We need the plate that closes the rear window of a painting robot's base and carries everything that plugs in from outside.

Datum is the window's centre. The window is 144 wide and 104 high, in a milled land of 176 x 146 with 8 mm corners. The land has eight M5 threads: at x = ±80 with y = 64, 0 and -64, and at x = 0 with y = ±64. A gasket lies between, held at 1 mm by spacers.

The plate carries:
- two heavy-duty connectors, each with a 43 x 93 flange, a 35 x 65 cut-out and four M4 screws on 32 x 83, 8 long under a 4 mm flange
- an air fitting, G1/8, 13 across flats
- a pressure switch, M20 x 1.5, with a body 40 across

There is up to 60 mbar inside and paint mist outside. Cables get tugged. 300 a year.

The load is small: 60 mbar on the window is 0.006 × 144 × 104 = 90 N. A tug counts for more. I take 300 N, down along the plate, at the cable's entry 62 mm in front of it: 300 × 62 = 18,600 N mm. The connector tips about its flange's lower edge, 88 mm below the upper two screws, and pulls each with 18,600 / 88 / 2 = 106 N, which is little for an M4. Half that moment in the 53 mm of plate beside a cut-out gives 9,300 / (53 × 4² / 6) = 66 MPa, against a yield of 235. Thread length settles the thickness. I want the connector screws to hold without loose nuts inside, so the plate is 4 mm mild steel. That gives the M4 screws one diameter of thread and the G1/8 fitting over four turns. The M20 switch gets under three turns, enough at this pressure.

The outline follows the land, 176 x 146. The connectors stand upright at x = ±50. Their flanges then end at 71.5, clear of the outer screw heads, and leave 57 mm between them. The 40 mm switch goes there, 20 above centre, with the air fitting 36 below centre. Both cut-outs stay inside the window.

Laser cutting makes the outline, cut-outs and clearance holes in one go. The threads for connectors, air fitting and switch follow, and the plate is painted with these threads plugged: paint would clog them, and the connectors' screws earth the plate. The connectors' flanges come painted too, so they are scraped bare under the screw heads.

The model, in CadQuery:

```python
"""Rear plate."""

import cadquery as cq

PURGE_D = 9.73
MONITOR_D = 20
CLEAR = {3: 3.4, 4: 4.5, 5: 5.5, 6: 6.6, 8: 9, 12: 13.5}


def grid_of(xs, ys):
    return tuple((x, y) for x in xs for y in ys)


def both_sides(*spots):
    return tuple(dict.fromkeys((side * x, y) for x, y in spots for side in (1, -1)))


REAR_PLATE = (176, 146, 8)
REAR_T = 4
REAR_SPOTS = both_sides((80, 64), (80, 0), (80, -64), (0, 64), (0, -64))
SOCKET_SPOTS, SOCKET_CUTOUT, SOCKET_SCREWS = both_sides((-50, 0)), (35, 65, 3), grid_of((-16, 16), (-41.5, 41.5))
PURGE_SPOT = (0, -36)
MONITOR_SPOT = (0, 20)


def panel(size, thickness):
    width, height, radius = size
    return cq.Workplane("XY").rect(width, height).extrude(thickness).edges("|Z").fillet(radius)


def make_flat(outline, thickness, holes, openings=()):
    """A plate or gasket from its outline, holes (diameter, spots) and openings."""
    sheet = panel(outline, thickness)
    for opening in openings:
        sheet = sheet.cut(opening)
    for d, spots in holes:
        sheet = sheet.cut(cq.Workplane("XY").pushPoints(spots).circle(d / 2).extrude(thickness))
    return sheet


SOCKET_THREADS = tuple((x + u, y + v) for x, y in SOCKET_SPOTS for u, v in SOCKET_SCREWS)

cutouts = [panel(SOCKET_CUTOUT, REAR_T).translate((x, y, 0)) for x, y in SOCKET_SPOTS]

result = make_flat(REAR_PLATE, REAR_T, [(CLEAR[5], REAR_SPOTS), (4, SOCKET_THREADS), (PURGE_D, [PURGE_SPOT]), (MONITOR_D, [MONITOR_SPOT])], cutouts)
```
